In a telescoping tripod leg, a hand-turned M5 stud locks a polished stainless tube, 25 mm across with a 1 mm wall. This part carries the stud's force to the tube without denting it. It also stops the 32.5 mm plug on that tube's top when the leg is drawn right out.

Measure downwards from the end of the 35 mm outer tube. A collar bonded round that tube has a 35.25 mm bore with a floor at 2 mm, and the outer tube closes on the part there. The stud's axis is at 22 mm. Beside the inner tube the collar has a slot, 12.6 mm wide narrowing to 11.6, which ends at 30.6 mm, where it reaches 15.3 mm from the tube's axis. A firm 1 N m on the stud gives about 1,000 N. Dew and grit get in. We need 12,000 a year.

The part has two jobs, so it gets two shapes in one piece: a ring to stay in place and catch the plug, and a tongue to press on the tube. At 12,000 a year a die casting in A380 makes both in one shot, and tumbling takes off the edges that would scratch the polished tube.

The ring is 34.8 mm across and 2 mm thick, which fills the gap under the outer tube. Its bore is about 25.6 mm, so the plug lands on more than 3 mm of metal all round.

The tongue hangs 28 mm below the ring. It is 12 mm wide at the top, 11 at the foot and 2.5 mm thick at the stud. It lays the force along a curved strip instead of a 5 mm spot on a 1 mm wall. The bore's draft makes it tightest at the foot, 25.02 mm, so the tongue grips there first, 8 mm below the stud.

The model, in CadQuery:

```python
"""Lock pad. Z runs up the leg and is 0 at the leg's hinge, so the outer tube ends at z = -627; the stud presses from -X."""

import math
import cadquery as cq

UPPER_D = 35
LOWER_D = 25
UPPER_END = -627
LOCK_AT = -649
SEAT_FLOOR, PAD_R, PAD_W, PAD_END = UPPER_END - 2, 15.1, 12, LOCK_AT - 8  # the lock's pad


def tan(angle):
    return math.tan(math.radians(angle))


def drum(r, root, tip, draft):
    """A drafted round body, of radius r at its root."""
    return (
        cq.Workplane("XZ")
        .polyline([(0, root), (r, root), (r - abs(tip - root) * tan(draft), tip), (0, tip)])
        .close()
        .revolve(360, (0, 0, 0), (0, 1, 0))
    )


def peg(d, root, tip, draft):
    """A drafted boss or cored hole, of diameter d at its tip."""
    return drum(d / 2 + abs(tip - root) * tan(draft), root, tip, draft)


def pad_form():
    root, tip = SEAT_FLOOR + 1, PAD_END
    half_root = PAD_W / 2
    half_tip = half_root - abs(tip - root) * tan(1)
    flanks = (
        cq.Workplane("YZ", origin=(-20, 0, 0))
        .polyline([(-half_root, root), (-half_tip, tip), (half_tip, tip), (half_root, root)])
        .close()
        .extrude(15)
    )
    return drum(PAD_R + 0.22, root, tip, 0.6).intersect(flanks)


pad = (
    cq.Workplane("XY", origin=(0, 0, SEAT_FLOOR))
    .circle((UPPER_D - 0.2) / 2)
    .extrude(UPPER_END - SEAT_FLOOR)
    .union(pad_form())
    .cut(peg(LOWER_D + 0.02, UPPER_END, PAD_END, 0.6))
)

result = pad
```
